Four rotary actuators in a robot each have a flat vane that parts two rooms of oil. Please design the seal for its edge; we need four a year.

The seal lies in one plane. Take the shaft's axis as x 0 and the chamber's middle as z 0. It must touch, in one closed loop:
- the chamber's bore at x −32.5
- both end walls at z ±13.5
- the shaft's surface at x −12.5 and, next to each end wall, a sealing ring let into the shaft, which stands up to 0.3 mm proud
- the key seat in the shaft: ends at z ±10.9, floor at x −1.5

A groove 3 mm wide runs round the vane's edge, its floor 2 mm inside these faces. The vane itself clears each end wall by 0.1 mm and the bore by 0.3 mm. The oil is mineral, ISO VG 15, at up to 4.5 MPa from either side, and 7 MPa for a moment when a moving limb is stopped. The vane swings through up to 180° and reverses often. Leakage would let a held limb sink.

A joint or a loose corner would be a leak path, so the seal is one closed frame. Every face lies in one plane, so it can be cut flat by laser from 2 mm NBR sheet. For four pieces a mould would make no sense, and NBR suits mineral oil. The sheet must be of 90 Shore A: at 7 MPa, oil would push the common 70 into the gaps round the vane, where it would be nibbled away.

The frame is 2.5 mm wide all round. It stands 0.5 mm past each face before assembly, and is therefore squeezed by a fifth. Overall it measures 32 × 28 mm, with the narrower key part at one end.

Rubber keeps its volume when squeezed, so it needs somewhere to go. At 2 mm thick in a 3 mm groove, it fills 2.5 × 2 of 3 × 2 mm, or 83%. The spare width also lets oil get beside the rubber and press it against the far side.

The model, in FreeCAD:

```python
"""Large vane seal. The shaft's axis is x 0, as in the brief, but the chamber's middle is at z 40.5."""

import FreeCAD as App
import Part
from FreeCAD import Vector


class LARGE_VANE:
    bore = 65
    shaft = 25
    chamber = 27
    key = 11
    flange_t = 6
    bearing = ("16005", 47, 8, 33.3)


SPIGOT = 5
FLEXURE = 6
RACE_COLLAR = (1.25, 1)
SEAL_T = 2
SEAL_DEPTH = 2
SEAL_SQUEEZE = 0.5
KEY_FLOAT = 0.4

v = LARGE_VANE
v.race = v.flange_t + FLEXURE + RACE_COLLAR[1]
v.mouth = v.race + v.bearing[2] + 1
v.floor = v.mouth + SPIGOT
v.middle = v.floor + v.chamber / 2


def both(half):
    """An outline that is symmetric about u = 0, from its one half."""
    return half + [(-u, w) for u, w in reversed(half)]


def slab(points, a, b):
    """Extrudes an outline in the XZ plane from a to b along the y axis."""
    corners = [Vector(x, a, z) for x, z in points]
    face = Part.Face(Part.makePolygon(corners + corners[:1]))
    return face.extrude(Vector(0, b - a, 0))


def key_reach(v):
    """From the key's middle to either end."""
    return v.chamber / 2 - 3


def seal_outline(v, proud):
    """The faces on which the vane seals, in its middle plane: bore, floor, hub, key seat and roof; grown by proud."""
    tip = -v.bore / 2 - proud
    root = proud - v.shaft / 2
    seat = v.key - v.shaft / 2 + proud
    half = v.chamber / 2 + proud
    key = key_reach(v) + KEY_FLOAT + proud
    return [(x, v.middle + z) for z, x in both([(half, tip), (half, root), (key, root), (key, seat)])]


seal = slab(seal_outline(v, SEAL_SQUEEZE), -SEAL_T / 2, SEAL_T / 2)
opening = slab(seal_outline(v, -SEAL_DEPTH), -SEAL_T, SEAL_T)

result = seal.cut(opening)
Part.show(result)
```
